Gloved users tap small keys on a pressure-sensitive screen with a stylus that is stored in the instrument.

- It slides into a horizontal 5.3 mm bore. Sizes along the bore are measured inward from its mouth.
- The mouth lies at the bottom of a pocket 9.6 mm wide and 16 mm high. The head must stay within 8 mm of the mouth and still be easy to pull with a fingernail.
- A foam pad between 12 and 24 mm presses on one side. Its free surface stands 2 mm from the bore's axis.
- There is at least 110 mm of free length behind the mouth.
- Pulling it out takes less than 2 N.
- It must not scratch the screen, and it meets water and ethanol.
- 3,000 a year.

Acetal slides well, resists water and ethanol, and is common for styluses on such screens. The stylus is moulded in one piece, with the parting line along its axis so that the groove in the head needs no slide.

The shaft is 5 mm thick, 0.3 mm less than the bore. The pad pushes it 0.15 mm off the axis, against the far side of the bore, so it squeezes the pad by 2.5 - 2 - 0.15 = 0.35 mm, and that friction is all that holds it. At 95 mm long it fits a hand and stays inside the free length.

The last 12 mm taper to a round tip with a radius of 0.8 mm, small enough for small keys. A flat tip 1.2 mm across would have a sharp edge, and a stylus held at a slant would bear on that edge and could scratch the screen. The taper runs smoothly into the round, and the parting line is polished off there on each stylus. The head is 8 mm wide, so it stops at the mouth, and 5.5 mm long, so it stays inside the pocket. A groove 5.6 mm in diameter round the head gives a fingernail its hold.

CAD program (CadQuery, mm):

```python
"""Stylus, drawn upright: z = 0 is the mouth of the bore, and the shaft runs inward along -Z."""

import cadquery as cq

STYLUS_D = 5
STYLUS_L = 95
TIP_R = 0.8  # round, and polished after moulding, to spare the screen

r = STYLUS_D / 2
tip_edge = 0.791  # distance from the axis at which the taper runs smoothly into the round tip
result = (
    cq.Workplane("XZ")
    .moveTo(0, -STYLUS_L)
    .threePointArc(
        (0.6 * TIP_R, 0.2 * TIP_R - STYLUS_L),
        (tip_edge, TIP_R - (TIP_R**2 - tip_edge**2) ** 0.5 - STYLUS_L),
    )
    .lineTo(r, 12 - STYLUS_L)
    .lineTo(r, 0)
    .lineTo(4, 0)
    .lineTo(4, 1.5)
    .lineTo(2.8, 2)
    .lineTo(2.8, 3.5)
    .lineTo(4, 4)
    .lineTo(4, 4.5)
    .tangentArcPoint((3, 5.5), relative=False)
    .lineTo(0, 5.5)
    .close()
    .revolve(360, (0, 0, 0), (0, 1, 0))
)
```
